Left rear wing of a toy car, which becomes a dinosaur's hind leg and turns 40° as the body rises.

From the wheel's axis (y rearward, z up) and the centre plane (x):
- Hip axle on the body: y -5, z 15. It is 6 mm thick from x 31.5 to 40.6, then 4.2 to x 42.5, with a 6.4 mm washer-head screw on its end.
- Link's peg: y -14.6, z -0.35, 4.2 mm, from x 32.2 to 42.5, with the same screw.
- Wheel: 38 mm, x 47.5 to 58, on a 3 mm headed steel axle pressed into your part, its tip at x 39.2.
- Claw: pivots at y -49, z 13.3, centred on x 45. Its cheeks are 16.2 mm apart and hold a 3.2 mm pin fast, which turns with them in your part. A rubber ring, 3 × 1.5, should brake the pin.
- The body's side is at x 32.9 away from the hip; the folded tail's pods are at z 47.

A 10 N push at the claw puts about 31 N on the peg. 200,000 a year.

The leg hangs on two pivots side by side, so what matters is that it doesn't rock. Both bores are therefore long: about 9 mm on the hip axle and 10 on the link's peg, each with about 0.2 mm of play. Their bosses reach inward past the wing's rim to meet body and link. At the hip a 1.5 mm lip lies under the screw's washer, with 0.2 mm left so that the leg turns freely. The screw heads sit in 6.9 mm wells behind the wheel.

It is moulded in ABS with one sideways draw. The shell is about 1.2 mm thick round a well of 20.2 mm radius. The wheel's axle is pressed 8.1 mm deep.

Forward of the well runs the shin, ending in a tongue 15.6 mm wide between the claw's cheeks. Its bore is 3.4 mm. A pocket at the outer end, 5.6 mm wide and 2.1 deep, squeezes the 1.5 mm ring to 1.2 on the pin. Discs and plates on the shin are relief only.

The model, in FreeCAD:

```python
"""Rear arch left. x runs to the car's left from the centre plane, y rearward from the front axle, z up from the floor: the wheel's axis lies at y 100, z 20."""

import math
import FreeCAD as App
import Part
from FreeCAD import Vector

SKIN = 1.2
DRAFT, FIT_DRAFT = 1.0, 0.55
PLAY = 0.2  # on the diameter of every moulded pivot
KNURL_GRIP = 0.04
WHEELBASE, WHEEL_Z = 100, 20
HIP = (95, 35)
ANKLE = (51, 33.3)
HIP_CRANK = (18.1, 238)
JOURNAL_D = 4.2
LIMB_PIVOT_D = 6.0
HIP_LINK_T = 2.0
HIP_LINK_X = 30.2
FLANK_X = 31.5
REAR_LEG_X = (35, 56.5)
CLAW_X = 45
HIP_SEAT_X = 42.5
HIP_STEP_X = 40.6  # the hip axle steps down here, and the leg's lip lies under the screw's washer
WHEEL_W = 11
WELL_R = 20.2
WELL_DEPTH = 11.5
WHEEL_PROUD = 1.5
STUB_D = 3.0
ANKLE_PIN_D = 3.2
TONGUE_HALF = 7.8
GLAND = 1.2
GLAND_W = 2.1


def polar(centre, radius, angle):
    return centre[0] + radius * math.cos(math.radians(angle)), centre[1] + radius * math.sin(math.radians(angle))


def bearing(a, b):
    return math.degrees(math.atan2(b[1] - a[1], b[0] - a[0]))


HIP_PIN = polar(HIP, *HIP_CRANK)
ARC = "arc"


def side(u, v, h):
    return Vector(h, u, v)


def oblong(u0, u1, v0, v1):
    return [(u0, v0), (u1, v0), (u1, v1), (u0, v1)]


def strap(a, da, b, db):
    """The outline round two circles."""
    way, flare = bearing(a, b), math.degrees(math.acos((da - db) / 2 / math.dist(a, b)))
    return [polar(a, da / 2, way + flare), (*polar(a, da / 2, way + 180), ARC), polar(a, da / 2, way - flare),
            polar(b, db / 2, way - flare), (*polar(b, db / 2, way), ARC), polar(b, db / 2, way + flare)]


def arc_centre(a, m, b):
    p, q = m - a, b - a
    n = p.cross(q)
    centre = a + (n.cross(p) * q.dot(q) + q.cross(n) * p.dot(p)) / (2 * n.dot(n))
    return centre, n.normalize()


def stretches(outline, inset=0.0):
    """The lines and arcs of an outline as [start, point on the arc or None], moved inward by inset."""
    out, flat = [], [Vector(p[0], p[1], 0) for p in outline]
    for k, p in enumerate(outline):
        if p[2:] == (ARC,):
            out[-1][1] = flat[k]
        else:
            out.append([flat[k], None])
    if not inset:
        return out
    up = Vector(0, 0, math.copysign(1, sum(a.cross(b).z for a, b in zip(flat, flat[1:] + flat[:1]))))
    normals = []
    for (a, m), (b, _) in zip(out, out[1:] + out[:1]):
        if m is None:
            normals.append([up.cross(b - a).normalize()] * 3)
        else:
            centre, axis = arc_centre(a, m, b)
            normals.append([up.cross(axis.cross(p - centre)).normalize() for p in (a, m, b)])
    return [[a + (normals[k - 1][2] + normals[k][0]) * (inset / (1 + normals[k - 1][2].dot(normals[k][0]))),
             None if m is None else m + normals[k][1] * inset] for k, (a, m) in enumerate(out)]


def level(view, outline, h, inset=0.0):
    """An outline laid in a view at height h."""
    ring = [(view(a.x, a.y, h), None if m is None else view(m.x, m.y, h)) for a, m in stretches(outline, inset)]
    return [(a, m, b) for (a, m), (b, _) in zip(ring, ring[1:] + ring[:1])]


def edge(a, m, b):
    return Part.makeLine(a, b) if m is None else Part.Arc(a, m, b).toShape()


def poles(a, m, b):
    """A line or arc as three weighted poles."""
    middle = (a + b) / 2
    if m is None:
        return [a, middle, b], [1, 1, 1]
    centre = arc_centre(a, m, b)[0]
    weight = (middle - centre).Length / (a - centre).Length
    return [a, centre + (middle - centre) / weight ** 2, b], [1, weight, 1]


def band(low, high):
    """The face between two stretches: a plane, cylinder or cone wherever it can be one."""
    (a, m, b), (c, n, d) = low, high
    if m is None and n is None and abs((b - a).cross(c - a).normalize().dot(d - a)) < 1e-7:
        return Part.Face(Part.makePolygon([a, b, d, c, a]))
    if m is not None and n is not None:
        (centre, axis), (other, _) = arc_centre(a, m, b), arc_centre(c, n, d)
        if ((c - a) - (d - b)).Length + ((c - a) - (n - m)).Length < 1e-7:
            return edge(a, m, b).extrude(c - a)
        if (other - centre).cross(axis).Length + abs((a - centre).cross(axis).dot(c - centre)) + abs((b - centre).cross(axis).dot(d - centre)) < 1e-6:
            turn = math.degrees(math.atan2((a - centre).cross(b - centre).dot(axis), (a - centre).dot(b - centre))) % 360
            return Part.makeLine(a, c).revolve(centre, axis, turn)
    return Part.makeRuledSurface(edge(*low), edge(*high))


def rounded(*three):
    """The face of a round, from a stretch at each of its three levels."""
    surface = Part.BezierSurface()
    surface.increase(2, 2)
    for i, stretch in enumerate(three, 1):
        for j, (point, weight) in enumerate(zip(*poles(*stretch)), 1):
            surface.setPole(i, j, point, weight)
    return surface.toShape()


def lofted(*levels, blend=()):
    """A solid through levels. A level whose index is in blend is the corner that a round cuts off between its neighbours."""
    faces, k = [Part.Face(Part.Wire([edge(*s) for s in end])) for end in (levels[0], levels[-1])], 0
    while k < len(levels) - 1:
        if k + 1 in blend:
            faces += [rounded(*three) for three in zip(*levels[k:k + 3])]
            k += 2
        else:
            faces += [band(*pair) for pair in zip(levels[k], levels[k + 1])]
            k += 1
    shell = Part.makeCompound(faces)
    shell.sewShape()
    return Part.makeSolid(shell)


def pad(view, outline, h0, h1, draft=DRAFT, bevel=0.0, inset=0.0):
    """An outline drawn from h0 to h1, narrowing by the draft, with a bevel at h1."""
    knee = h1 - math.copysign(bevel, h1 - h0)
    lean = inset + abs(knee - h0) * math.tan(math.radians(draft))
    return lofted(level(view, outline, h0, inset), level(view, outline, knee, lean), *([level(view, outline, h1, lean + bevel)] if bevel else []))


def prism(view, outline, h0, h1):
    return pad(view, outline, h0, h1, draft=0)


def turning(view, at, profile):
    """A round feature at (u, v) from its (diameter, h) steps."""
    origin, axis = view(*at, 0), view(0, 0, 1)
    corners = [(0, profile[0][1]), *profile, (0, profile[-1][1])]
    points = [view(at[0] + d / 2, at[1], h) for d, h in corners]
    return Part.Face(Part.makePolygon(points + points[:1])).revolve(origin, axis, 360)


def post(view, at, d, h0, h1, draft=DRAFT, bevel=0.0):
    """A round boss, peg or hole of diameter d at h0, narrowing by the draft toward h1."""
    knee = h1 - math.copysign(bevel, h1 - h0)
    tip = d - 2 * abs(knee - h0) * math.tan(math.radians(draft))
    return turning(view, at, [(d, h0), (tip, knee), *([(tip - 2 * bevel, h1)] if bevel else [])])


def rod(view, at, d, h0, h1):
    return post(view, at, d, h0, h1, 0)


def hole(view, at, d, h0, h1, lead=0.3):
    """A hole with a lead-in at its mouth h0 and diameter d at h1. A deep one has draft."""
    mouth = d + 2 * (abs(h1 - h0) - lead) * math.tan(math.radians(FIT_DRAFT)) * (abs(h1 - h0) > 3)
    return turning(view, at, [(mouth + 2 * lead, h0), (mouth, h0 + math.copysign(lead, h1 - h0)), (d, h1)])


def pin_hole(view, at, d, h0, h1, lead=0.3):
    """A straight seat for a steel pin, with a lead-in at h0."""
    return turning(view, at, [(d + 2 * lead, h0), (d, h0 + math.copysign(lead, h1 - h0)), (d, h1)])


def wheel_well(y, face_x, grown=0.0):
    """The well for a show wheel, open below."""
    mouth, floor = [(y + 20, WHEEL_Z), (y - 20, WHEEL_Z), (y - 17.4, 0), (y + 17.4, 0)], face_x - WELL_DEPTH - grown
    well = post(side, (y, WHEEL_Z), 2 * (WELL_R + grown), floor, face_x + 1, -DRAFT)
    return well.fuse(pad(side, mouth, floor, face_x + 1, -DRAFT, inset=-grown)).removeSplitter()


def stub_boss(y, face_x):
    """Boss and bore for a stub axle."""
    floor, end, at = face_x - WELL_DEPTH, face_x + WHEEL_PROUD - WHEEL_W + 0.3, (y, WHEEL_Z)
    return turning(side, at, [(6.4, floor - 6.4), (6.7, floor - 0.5), (6.4, end)]), pin_hole(side, at, STUB_D - KNURL_GRIP, end, floor - 6.4)


def make_rear_arch_left():
    rim_x, face_x = REAR_LEG_X
    floor = face_x - WELL_DEPTH
    rim = [(76.8, 4.8), (72.4, 28.5), (72.1, 33.5, ARC), (73.6, 38.5), (84, 50.4, ARC), (97, 58.2), (114.8, 57), (123, 46.6, ARC), (129.2, 36), (128.7, 25, ARC),
           (126.2, 13.4), (119.6, 12.6), (117, 14), (82, 9), (81, 4.6)]
    crease = [(79, 6.2), (75.6, 28.8), (75.4, 33.2, ARC), (76.8, 37.8), (85.4, 48.2, ARC), (96.6, 55.6), (111.6, 55), (119, 45.4, ARC), (125, 35), (125, 25, ARC),
              (123.2, 15), (120, 13.8), (117.4, 15.2), (81.8, 10.2), (80.8, 5.8)]
    lamp = [(75.6, 38.4), (76.6, 49), (98, 60.8), (99, 52), (84, 42)]
    lamp_face = [(77.2, 39.6), (78, 41.8), (96.6, 56.6), (97.6, 52.6), (84.4, 43)]
    spoiler = [(95.4, 54), (99.4, 65), (115.4, 63), (116.4, 60.2), (112.6, 57.6), (110, 52)]
    spoiler_face = [(96.4, 54.6), (98.2, 57.4), (113.4, 59.4), (113.8, 58.9), (111.4, 57.4), (109.4, 52.8)]
    shin = [polar(ANKLE, 12.2, 247), (*polar(ANKLE, 12.2, 285), ARC), polar(ANKLE, 12.2, 328), (67.4, 23.4), (67.8, 26.8), (74.5, 29.6), (78.6, 6),
            (72, 4.8), (69.8, 6.8), (62.6, 5.3), (56.6, 6.6), (54.9, 4.7), (48, 10)]
    shin_room = [(48, 20.2), (55, 19.6), (61.6, 24), (66, 21.8), (68.9, 22.2), (69.3, 25.8), (76, 28.6), (79, 8.6), (56, 8.4), (54.4, 7.2), (49.4, 10.8)]
    crown_room = [(77.4, 38), (78, 48.1), (99.2, 59.6), (100.8, 63.3), (113.6, 61.6), (111, 58), (108, 52), (86, 44)]
    crown_floor = [(78.4, 39.2), (79, 41.4), (98, 54.8), (99.6, 56.6), (110.2, 57.8), (109.4, 56.2), (107.6, 52.4), (86, 44.4)]
    tongue = [polar(ANKLE, 2.9, 70), (*polar(ANKLE, 2.9, 165), ARC), polar(ANKLE, 2.9, 262), (57.4, 29.2), (60.6, 27.6), (61.4, 25.4), (65, 24.2), (61.4, 30.2), (56, 32.8)]
    boss, bore = stub_boss(WHEELBASE, face_x)

    part = lofted(level(side, rim, rim_x), level(side, rim, 50, 0.3), level(side, rim, 54.5, 0.5), level(side, crease, face_x), blend=[2])
    part = part.fuse([
        lofted(level(side, lamp, rim_x), level(side, lamp, 48.5, 0.25), level(side, lamp_face, 55)),
        lofted(level(side, spoiler, rim_x), level(side, spoiler, 49, 0.25), level(side, spoiler_face, 55.6)),
        pad(side, shin, rim_x, 53, bevel=0.7),
    ]).removeSplitter()
    part = part.cut(wheel_well(WHEELBASE, face_x))
    grown = wheel_well(WHEELBASE, face_x, SKIN)
    rim_room = lofted(level(side, rim, rim_x - 1, SKIN), level(side, rim, 51, SKIN + 0.35), level(side, rim, 52.8, SKIN + 0.65), level(side, crease, face_x - SKIN, 0.8))
    part = part.cut([
        rim_room.cut(grown),
        pad(side, shin_room, rim_x - 1, 51.7).cut(grown),
        lofted(level(side, crown_room, rim_x - 1), level(side, crown_room, 47.8, 0.25), level(side, crown_floor, 53.4)),
    ]).removeSplitter()

    # Tongue for the claw; knee disc, ram and guard plates on the shin
    part = part.fuse([
        pad(side, tongue, CLAW_X - TONGUE_HALF, CLAW_X + TONGUE_HALF, draft=0.6),
        post(side, ANKLE, 8, CLAW_X - TONGUE_HALF, CLAW_X + TONGUE_HALF, draft=0.6),
        post(side, (71.3, 18.6), 9.8, 52, 55.6, bevel=0.6),
        pad(side, [(48, 20.6), (53.8, 20), (55.6, 15.8), (53.8, 14.6), (49.4, 18.4)], 52, 54.6, bevel=0.6),
        pad(side, [(47.8, 17.4), (53, 12.6), (55.6, 12.6), (54.6, 6), (48.8, 10.4)], 52, 54.2, bevel=0.7),
        pad(side, [(56.6, 12.2), (63.8, 11.6), (69.8, 9.8), (69.8, 8), (56.6, 8.6)], 52, 54, bevel=0.7),
        pad(side, oblong(59, 63, 7.7, 12.8), 52, 54.8, bevel=0.7),
    ]).removeSplitter()
    part = part.cut([
        prism(side, strap((70.6, 22.4), 1, (72, 14.8), 1), 55, 57),
        rod(side, ANKLE, ANKLE_PIN_D + PLAY, CLAW_X - 1.4, CLAW_X + 1.4),
        *[hole(side, ANKLE, ANKLE_PIN_D + PLAY, CLAW_X + s * TONGUE_HALF, CLAW_X + s * 1.4) for s in (1, -1)],
        hole(side, ANKLE, ANKLE_PIN_D + 2 * GLAND, CLAW_X + TONGUE_HALF, CLAW_X + TONGUE_HALF - GLAND_W, 0.2),
    ]).removeSplitter()

    # Bores for the hip axle and the hip link's peg, and the stub axle's boss
    part = part.fuse([
        post(side, HIP, 9.4, floor - 0.5, FLANK_X + PLAY),
        post(side, HIP_PIN, 7.4, floor - 0.5, HIP_LINK_X + HIP_LINK_T + PLAY),
        post(side, HIP_PIN, 9.4, floor - 0.5, HIP_STEP_X),
        boss,
    ]).removeSplitter()
    return part.cut([
        hole(side, HIP, LIMB_PIVOT_D, FLANK_X + PLAY, HIP_STEP_X + PLAY),
        rod(side, HIP, JOURNAL_D + PLAY, HIP_STEP_X, floor),
        hole(side, HIP_PIN, JOURNAL_D + PLAY, HIP_LINK_X + HIP_LINK_T + PLAY, HIP_SEAT_X),
        *[post(side, at, 6.9, HIP_SEAT_X - PLAY, floor + 1, -DRAFT) for at in (HIP, HIP_PIN)],
        bore,
    ]).removeSplitter()


result = make_rear_arch_left()
Part.show(result)
```
